Three times in each toy set, two neighbouring AAA cells have to be joined in series at the end of their bay. That makes 300,000 pieces a year.

Origin midway between the two cell axes, which are 10.8 mm apart. All sizes in mm.

- The bay's floor is 5.2 below the axes and its door 5.5 above them.
- In the floor, on the centre line, is a slot 2.8 wide. It runs right through the floor, which is 1.2 thick, and there is free room behind. The piece is pushed in from the door's side and must stay there without a screw.
- Ribs 2 high on the floor stand in front of the outer edges, from 9.6 outward.
- Next to it may be a contact of the other pole, behind a divider whose face is 10.3 from the centre.
- One cell's plus end bears directly on it. At the other cell a coil spring, 3.6 outside, is soldered on.
- Each cell presses with 2.5 to 3.8 N. Current is up to 0.8 A.
- Indoor use, with children changing cells.

A flat plate does the whole job, so the contact is blanked from 0.3 mm strip in one stroke, with no bends to hold in tolerance. Steel DC01 is cheap and carries 0.8 A over this short path. Nickel plating keeps it from rusting and lets the coil be soldered on.

The plate is 20.2 mm wide. Its edges reach 0.5 mm behind the ribs, which stop it from tipping into the bay, and stay 0.2 mm off the divider. It stands on the floor and ends 0.2 mm below the door.

A tang in the middle goes into the slot. It is 2.2 mm wide, with a barb on each edge that is 0.04 mm wider than the slot's side, so it bites into the plastic and holds. The upper corners are cut off by 1.5 mm.

The part in build123d (millimetres):

```python
"""Double contact."""

from build123d import *

CELL_PITCH = 10.8
STRIP = 0.3
CONTACT_HALF = 4.7
CONTACT_REACH = 5.3
TANG_SLOT, TANG_HALF, BARB = 1.4, 1.1, 0.04  # half widths of slot and tang; how far a barb bites


def cell_rows(cells):
    return [CELL_PITCH * (k - (cells - 1) / 2) for k in range(cells)]


def contact_plate(rows, tail):
    """The outline of a contact: x runs from the bay's floor toward its door. A barbed tang holds it in the floor."""
    edge = rows[-1] + CONTACT_HALF
    tang = [(-5.2, TANG_HALF), (-5.5, TANG_HALF), (-5.5, TANG_SLOT + BARB), (-6.4, TANG_SLOT), (-6.8, TANG_HALF), (-8.6 if tail else -7.2, TANG_HALF)]
    half = [(CONTACT_REACH, edge - 1.5), (CONTACT_REACH - 1.5, edge), (-5.2, edge), *tang]
    return [*half, *((x, -y) for x, y in half[::-1])]


rows = cell_rows(2)
tail = False

with BuildPart() as part:
    with BuildSketch():
        Polygon(*contact_plate(rows, tail), align=None)
    extrude(amount=STRIP)

result = part.part
```
